Please design the rear left leg of a light table on castors. Put the datum on the floor under its outer corner: the leg stands on the −x side, toward the other back leg, and on the +y side, toward the front.

Two aprons join it, both from z = 570 to the top's underside at z = 704. The back apron's shoulder is at x = −33, with tenons centred at y = 8.5. The side apron's shoulder is at y = 33, with tenons centred at x = −19. Each has two round-edged tenons, 5.8 mm thick and 18 long, at z 589–628 and 642–681.

The castor's socket is 20 mm square at z = 55 and 16 at its floor, z = 35, centred 9.95 mm from both outer faces. Its two 2.5 x 10 screws enter from the inner sides, at z = 43 on the −x side and z = 48 on the +y side. A hanging leaf touches the face x = 0 near z = 555.

Forty a year, for heated rooms. A caught wheel can put 100 N sideways on the foot.

Both aprons' tenons sit at the same heights, so the question is whether their mortises collide. In a 33 mm square head, 18.5 mm deep mortises leave 3 mm of wood between them. That is enough to keep the glue joints separate, and it is why they go no deeper.

I use mahogany with the grain along the leg, planed square, then mortised and tapered on the router. The mortises are 6 mm wide with round ends, matching the tenons.

Below z = 570 the two inner faces taper to 19.9 mm at the castor's mouth. The outer faces stay straight down to there, so the leaf has a flat face to rest on. Inside the socket all four sides taper, to 15.9 mm at its floor. At the lowest mortises, counted as empty, 100 N at the floor bends the leg at about 12 MPa, far below what mahogany bears.

Pilot holes for the castor's screws are at z = 43 and 48, staggered so that the screws pass each other.

CAD program (CadQuery, mm):

```python
"""Back left leg."""

import cadquery as cq

HEIGHT = 720
TOP_T = 16
UNDER = HEIGHT - TOP_T
FRIEZE_Z, LEG, CUP_Z = 570, 33, 55
CUP_MOUTH, CUP_BOTTOM, TIP_L, CUP_PLAY = 20, 16, 20, 0.1  # the castor's square socket; the leg stands on its floor
FOOT, TIP = CUP_MOUTH - CUP_PLAY, CUP_BOTTOM - CUP_PLAY
FRIEZE = UNDER - FRIEZE_Z
APRON_T = 17
MORTISE_W = 6
MORTISE_DEEP = 18.5
APRON_TENONS = [(22, 55), (75, 108)]  # centres of their round edges, from the apron's lower edge
CUP_WALL = 1
CUP_SCREW_ZS = (48, 43)  # staggered, so that the two screws pass each other
CUP_SCREW = (2.5, 10, 1.75, 2.8)
TIP_ROOM = 0.5


def mortises(plane, origin, at):
    """The upright mortises in one inner face, centred so far from the outer face."""
    tool = cq.Workplane(plane, origin=origin)
    for a, b in APRON_TENONS:
        tool = (
            tool.pushPoints([(at, FRIEZE_Z + (a + b) / 2)])
            .slot2D(b - a + MORTISE_W, MORTISE_W, 90)
            .extrude(MORTISE_DEEP, both=True)
        )
    return tool


def cup_holes(middle):
    """Where a castor's two screws enter its cup, and the way each head faces."""
    holes = []
    for (x, y), z in zip(((1, 0), (0, 1)), CUP_SCREW_ZS[::-1]):
        reach = CUP_WALL + (CUP_MOUTH - (CUP_MOUTH - CUP_BOTTOM) * (CUP_Z - z) / TIP_L) / 2
        holes.append(((middle + x * reach, middle + y * reach, z), (x, y, 0)))
    return holes


leg = (
    cq.Workplane("XY", origin=(FOOT / 2, FOOT / 2, CUP_Z - TIP_L))
    .rect(TIP, TIP)
    .workplane(offset=TIP_L)
    .rect(FOOT, FOOT)
    .workplane(offset=FRIEZE_Z - CUP_Z)
    .center((LEG - FOOT) / 2, (LEG - FOOT) / 2)
    .rect(LEG, LEG)
    .loft(ruled=True)
)
leg = leg.union(cq.Workplane("XY", origin=(0, 0, FRIEZE_Z)).box(LEG, LEG, FRIEZE, centered=False))

leg = leg.cut(mortises("XZ", (0, LEG, 0), LEG - APRON_T + MORTISE_W / 2))
leg = leg.cut(mortises("YZ", (LEG, 0, 0), APRON_T / 2))

# Pilot holes for the castor's screws
for point, normal in cup_holes(FOOT / 2):
    pilot = (
        cq.Workplane(cq.Plane(origin=point, normal=normal))
        .circle(CUP_SCREW[2] / 2)
        .extrude(-(CUP_SCREW[1] + TIP_ROOM))
    )
    leg = leg.cut(pilot)

result = leg.mirror("YZ")
```
